- Holds the clip that grips a robot's cable harness where it leaves the turret's deck, so that twisting below the deck does not pull on the plugs above.
- Datum: deck face and turning axis.
- The 22 mm bundle rises on the axis, through a rubber grommet 76 mm across that lies flush with the deck.
- Deck threads: two M5, 10 mm deep, 60 mm behind the axis and 10 mm to each side of it.
- The bought clip takes one M5 screw. Its eye lies 20 mm beside the screw and 13.5 mm off the face it sits on, and belongs 28 mm above the deck.
- A grease plug in a 16 mm spot face lies 68 mm behind and 45 mm to the right.
- Pull from the harness: up to 100 N in any direction.
- Under a cover, with some damp. Yearly need: 1,200.

The screws must stand outside the grommet and the clip near the axis, so the bracket reaches across the rubber: an angle with a 54.5 mm foot and an upright 37 mm high. The upright's face lies 13.5 mm behind the axis and its M5 thread 20 mm to the right, which puts the clip's eye exactly on the axis.

I cut it from 5 mm S235 and bend it once, at an inner radius of 5 mm. That thickness gives the clip's screw six turns of thread without a nut. It is also ample for the load: at its worst slant the pull has a lever of 65 mm from the screws to the clip's eye, and 100 N on the 39 mm of width that the two screw holes leave gives 40 MPa.

The bracket is 50 mm wide, from 18 mm left of the axis to 32 mm right, to take in both the deck screws and the clip's screw, and stays 5 mm clear of the plug's spot face. Zinc plating is enough under the cover.

The model, in CadQuery:

```python
"""Deck bracket. The turning axis is z, with x to the right and y forward; the deck's face lies at z = 372."""

import cadquery as cq

BRACKET_T = 5
CLEAR = {3: 3.4, 4: 4.5, 5: 5.5, 6: 6.6, 8: 9, 10: 11, 12: 13.5, 14: 15.5, 16: 18}

DECK_Z = 372
DECK_CLIP_TAPS = [(-10, -60), (10, -60)]
BASE_BUNDLE = 22
CLIP_BAND = 2.5
DECK_CLIP_TAP = (BASE_BUNDLE / 2 + 9, 400)

START, END = -18, 32
BACK, TOP = -68, 409
FRONT = -BASE_BUNDLE / 2 - CLIP_BAND
SCREW = 5
MIDDLE = (START + END) / 2

# Sheet bent at a radius of one thickness
bracket = (
    cq.Workplane("YZ", origin=(START, 0, 0))
    .polyline([
        (BACK, DECK_Z),
        (FRONT, DECK_Z),
        (FRONT, TOP),
        (FRONT - BRACKET_T, TOP),
        (FRONT - BRACKET_T, DECK_Z + BRACKET_T),
        (BACK, DECK_Z + BRACKET_T),
    ])
    .close()
    .extrude(END - START)
    .edges(cq.selectors.NearestToPointSelector((MIDDLE, FRONT, DECK_Z)))
    .fillet(2 * BRACKET_T)
    .edges(cq.selectors.NearestToPointSelector((MIDDLE, FRONT - BRACKET_T, DECK_Z + BRACKET_T)))
    .fillet(BRACKET_T)
)

# Clearance holes for the screws into the deck
clearance = (
    cq.Workplane("XY", origin=(0, 0, DECK_Z))
    .pushPoints(DECK_CLIP_TAPS)
    .circle(CLEAR[SCREW] / 2)
    .extrude(BRACKET_T)
)

# Tapped hole for the clip, in the upright leg
tap = (
    cq.Workplane("XZ", origin=(0, FRONT, 0))
    .center(*DECK_CLIP_TAP)
    .circle(SCREW / 2)
    .extrude(BRACKET_T)
)

result = bracket.cut(clearance).cut(tap)
```
